Needed: the rear end cap of a stepper motor, which also carries its encoder. Depths run back from the stator's rear face. Seen from the stator, x points right and y up; the leads are at -x.

- Stator: 56.4 mm square, corners recessed 9.8 mm, bore 35.15 mm, rotor gap 0.075 mm.
- Bearing 26 × 8 mm, starting 0.1 mm inside the stator, with 1.6 mm of spring washer and shim behind it. The shaft is 10 mm.
- Windings, octagon 51.3 mm across flats, with a round opening of 37.6 mm in the middle, 8.5 mm deep with wires.
- At (±15.5, ±25.2), M3 screws enter 4.7 mm from the stator, M2.5 cover screws 4.7 mm from behind.
- Encoder cover: starts at 12 mm, 50 mm bore.
- Encoder board at 15 mm: M2.5 screws at ±(13.8, 13.8); 2.5 mm dowels at radius 19.5, 120° and -75°.
- At -x: an insulator tab 8.7 wide, 5 deep, with four 1.5 mm wires behind it; hood screws M2.5, 5.9 deep, ±9.7 off centre.

18 N radial, 40 N axial, 80 °C. 30,000 yearly.

Most of these faces can come straight from a die, so the cap is cast in A380 and only its fits, mating faces and holes are cut. Bearing seat and spigot are turned in one chucking, which keeps the rotor central in its 0.075 mm gap.

The seat is 9.5 mm deep: 7.9 mm of bearing and 1.6 mm of washer and shim. That leaves a 2.5 mm floor with a 12 mm hole for the shaft. The winding room is also 9.5 mm deep, 1 mm clear of the wires.

On the screw axes an M3 thread runs 7 mm in from the front and M2.5 carries on to the back, so tie and cover screws share four holes. Posts 3 mm high carry the encoder board, and the dowel holes are reamed to 2.48 mm for a press fit. A rim 49.6 mm across and 1.2 mm high centres the cover and keeps dust out. The notch for tab and wires is 9 mm wide and 8.9 mm deep.

The model, in FreeCAD:

```python
"""Rear cap.

The stator's rear face is z = 0, and depths run toward -z. Stations, such as STACK_REAR, are measured
along the axis from the motor's mounting face, and are negative behind it.
"""

import math
import FreeCAD as App
import Part
from FreeCAD import Vector

CAP_FRAME = 56.6  # the castings at their parting line
RECESS = 9.8  # corner recesses, room for M5 heads behind the ears
RECESS_R = 5
SHOULDER_R = 1
OUTER_DRAFT = 1
INNER_DRAFT = 3
FRONT_CAP_L = 11
REAR_CAP_L = 12
TIE_X, TIE_Y = 15.5, 25.2  # tie screws and cover screws share these four axes
TIE_PLACES = [(sx * TIE_X, sy * TIE_Y) for sx, sy in ((1, 1), (-1, 1), (-1, -1), (1, -1))]
LEAD_IN = 0.4
STACK_L = 92
ROTOR_D = 35
AIR_GAP = 0.075  # between the ground rotor and the honed bore; fits, run-out and heat take 0.04 of it at most
BORE_D = ROTOR_D + 2 * AIR_GAP
POLES = 8
POLE_STEP = 360 / POLES
OCTAGON_CORE = 12.6  # every octagon's corner radius is its apothem less this
STACK_FRONT = -FRONT_CAP_L
STACK_REAR = STACK_FRONT - STACK_L
BEARING_W = 8
SEAT_D = 26.01
WAVE_H = 1.4
SHIM_T = 0.2
STACKS = 3
CORE_L = 12
MAGNET_T = 3
SPACER_L = 2.5
ROTOR_STACK_L = 2 * CORE_L + MAGNET_T
ROTOR_L = STACKS * ROTOR_STACK_L + (STACKS - 1) * SPACER_L
ROTOR_FRONT = STACK_FRONT - (STACK_L - ROTOR_L) / 2
PILE_ROOM = 2.9  # bare shaft between the last core and the rear bearing, which sits on its own shoulder
REAR_BEARING = ROTOR_FRONT - ROTOR_L - PILE_ROOM
POCKET = 26.2  # apothem of the room for the end turns
REAR_POCKET_DEPTH = 9.5
POCKET_R = 0.6
BOSS_D = 36
SPIGOT_D, SPIGOT_H, SPIGOT_L = BORE_D + 0.01, 1.5, 1.8  # a snug fit, which the tie screws draw home
REAR_SHAFT_HOLE = 12
REAR_SEAT_FLOOR = REAR_BEARING - BEARING_W - WAVE_H - SHIM_T - STACK_REAR
TIE_THREAD_L = 7
PHASE_NOTCH_W, PHASE_NOTCH_DEPTH = 9, 8.9
RIM_D, RIM_T, RIM_H = 49.6, 1.6, 1.2
POST_D, POST_H, POST_AT = 6, 3, 13.8
POST_PLACES = [(POST_AT, POST_AT), (-POST_AT, -POST_AT)]
DOWEL_HOLE = 2.48
DOWEL_POST_D = 5.5
DOWEL_AT, DOWEL_ANGLES = 19.5, (120, -75)  # not opposite, so that the board fits one way only
EDGE_R = 0.5
HOOD_FRONT = STACK_REAR + 1.5
HOOD_SCREWS, HOOD_SCREW_Y = (7.4, 24.2), 9.7  # behind the hood's front


def turned(point, angle):
    """A point, or a corner with its radius, turned about the origin."""
    c, s = math.cos(math.radians(angle)), math.sin(math.radians(angle))
    return (point[0] * c - point[1] * s, point[0] * s + point[1] * c, *point[2:])


def outline(corners, z=0):
    """A closed wire of (x, y, radius) corners at height z."""
    points = [Vector(x, y, z) for x, y, _ in corners]
    bends = []
    for i, corner in enumerate(points):
        radius = corners[i][2]
        if radius == 0:
            bends.append((corner, None, corner))
            continue
        back = (points[i - 1] - corner).normalize()
        ahead = (points[(i + 1) % len(points)] - corner).normalize()
        half = back.getAngle(ahead) / 2
        reach = radius / math.tan(half)
        middle = corner + (back + ahead).normalize() * (radius / math.sin(half) - radius)
        bends.append((corner + back * reach, middle, corner + ahead * reach))
    edges = []
    for i, (start, middle, end) in enumerate(bends):
        edges.append(Part.LineSegment(bends[i - 1][2], start).toShape())
        if middle is not None:
            edges.append(Part.Arc(start, middle, end).toShape())
    return Part.Wire(edges)


def frame_corners(size, inset=0):
    """The square with recessed corners that stack, caps and cover share."""
    half = size / 2 - inset
    flat = half - RECESS
    side = [(half, flat, SHOULDER_R - inset), (flat, flat, RECESS_R + inset), (flat, half, SHOULDER_R - inset)]
    return [turned(corner, 90 * k) for k in range(4) for corner in side]


def octagon_corners(apothem):
    tip = (apothem / math.cos(math.pi / POLES), 0, apothem - OCTAGON_CORE)
    return [turned(tip, POLE_STEP * (k + 0.5)) for k in range(POLES)]


DOWEL_PLACES = [turned((DOWEL_AT, 0), a) for a in DOWEL_ANGLES]


def draft_inset(depth, draft):
    return depth * math.tan(math.radians(draft))


def drafted_disc(diameter, depth, draft, x=0, y=0, z=0):
    """A round boss from z downward, narrowing with a positive draft."""
    radius = diameter / 2
    return Part.makeCone(radius, radius - draft_inset(depth, draft), depth, Vector(x, y, z), Vector(0, 0, -1))


def edges_at(shape, z):
    """The edges that lie at height z."""
    return [e for e in shape.Edges if abs(e.CenterOfMass.z - z) < 1e-3]


def coil_room(depth):
    """The room for the end turns round a bearing boss, from z = 0 downward."""
    floor = octagon_corners(POCKET - draft_inset(depth, INNER_DRAFT))
    room = Part.makeLoft([outline(octagon_corners(POCKET)), outline(floor, -depth)], True, True)
    room = room.cut(drafted_disc(BOSS_D, depth, -INNER_DRAFT))
    return room.makeFillet(POCKET_R, edges_at(room, -depth))


def notch_width(width, depth):
    """The width of a drafted notch, so far from its mouth."""
    return width - 2 * depth * math.tan(math.radians(INNER_DRAFT + 1))


def wire_notch(face, width, depth):
    """A drafted notch through the wall on the hood's side, from z = 0 downward."""
    lean = (width - notch_width(width, depth)) / 2
    profile = outline([(-width / 2, 0, 0), (lean - width / 2, -depth, 1), (width / 2 - lean, -depth, 1), (width / 2, 0, 0)])
    notch = Part.Face(profile).extrude(Vector(0, 0, 8))
    # x to y, y to z, z to x
    notch.Placement = App.Placement(Vector(-face - 2, 0, 0), App.Rotation(Vector(1, 1, 1), 120))
    return notch


def turned_cut(points):
    """A closed (radius, z) profile revolved about the axis."""
    profile = [Vector(r, 0, z) for r, z in points]
    return Part.Face(Part.makePolygon(profile + profile[:1])).revolve(Vector(0, 0, 0), Vector(0, 0, 1), 360)


def bearing_boss(floor):
    """The spigot for the stator's bore, and the turned cuts round it and in it; the stator lies on z = 0."""
    spigot = Part.makeCylinder(SPIGOT_D / 2, SPIGOT_H)
    spigot = spigot.makeChamfer(LEAD_IN, edges_at(spigot, SPIGOT_H))
    seat = turned_cut([(0, floor), (SEAT_D / 2, floor), (SEAT_D / 2, SPIGOT_H - LEAD_IN),
                       (SEAT_D / 2 + LEAD_IN, SPIGOT_H), (0, SPIGOT_H)])
    r, z = SPIGOT_D / 2, SPIGOT_H - SPIGOT_L
    relief = turned_cut([(r, z), (r + 2, z), (r + 2, SPIGOT_H), (r, SPIGOT_H)])
    return spigot, [seat, relief]


def shift(x, y, z):
    return App.Placement(Vector(x, y, z), App.Rotation())


def hood_holes(station):
    """The hood's screw axes in the frame of the casting whose front face is at that station."""
    return [shift(0, 0, -station) * HOOD_SEAT * shift(-x, side * HOOD_SCREW_Y, 0) for x in HOOD_SCREWS for side in (-1, 1)]


HOOD_SEAT = App.Placement(Vector(-CAP_FRAME / 2, 0, STACK_REAR),
                          App.Rotation(Vector(0, 1, 0), -90 - OUTER_DRAFT)) * shift(HOOD_FRONT - STACK_REAR, 0, 0)


def rear_cap_body():
    """The rear cap as the die forms it, without machining stock; the stator lies on z = 0."""
    back = -REAR_CAP_L
    back_corners = frame_corners(CAP_FRAME, draft_inset(REAR_CAP_L, OUTER_DRAFT))
    cap = Part.makeLoft([outline(frame_corners(CAP_FRAME)), outline(back_corners, back)], True, True)
    cap = cap.makeFillet(EDGE_R, edges_at(cap, back))
    # rim that centres the cover
    rim = drafted_disc(RIM_D, RIM_H, 10, z=back).cut(drafted_disc(RIM_D - 2 * RIM_T, RIM_H, -10, z=back))
    # posts for the encoder board
    posts = [drafted_disc(POST_D, POST_H, 5, x, y, back) for x, y in POST_PLACES]
    posts += [drafted_disc(DOWEL_POST_D, POST_H, 5, x, y, back) for x, y in DOWEL_PLACES]
    cap = cap.multiFuse([rim] + posts).removeSplitter()
    cap = cap.cut(coil_room(REAR_POCKET_DEPTH))
    return cap.cut(wire_notch(CAP_FRAME / 2, PHASE_NOTCH_W, PHASE_NOTCH_DEPTH))


def through_hole(diameter, x=0, y=0):
    """A drill along the axis through the whole cap."""
    bottom = -REAR_CAP_L - POST_H - 1
    return Part.makeCylinder(diameter / 2, SPIGOT_H + 1 - bottom, Vector(x, y, bottom))


spigot, cuts = bearing_boss(REAR_SEAT_FLOOR)
cap = rear_cap_body().fuse(spigot).removeSplitter()
for cut in cuts:
    cap = cap.cut(cut)

holes = [through_hole(REAR_SHAFT_HOLE)]
for x, y in TIE_PLACES:  # M3 from the front, M2.5 from behind
    holes.append(Part.makeCylinder(3 / 2, TIE_THREAD_L, Vector(x, y, -TIE_THREAD_L)))
    holes.append(through_hole(2.5, x, y))
for x, y in POST_PLACES:  # M2.5
    holes.append(through_hole(2.5, x, y))
for x, y in DOWEL_PLACES:
    holes.append(Part.makeCylinder(DOWEL_HOLE / 2, POST_H + REAR_CAP_L - REAR_POCKET_DEPTH + 1,
                                   Vector(x, y, -REAR_CAP_L - POST_H)))
for place in hood_holes(STACK_REAR)[:2]:  # M2.5
    holes.append(Part.makeCylinder(2.5 / 2, 5.5, place.Base, place.Rotation.multVec(Vector(0, 0, -1))))
for hole in holes:
    cap = cap.cut(hole)

result = cap.removeSplitter()
Part.show(result)
```
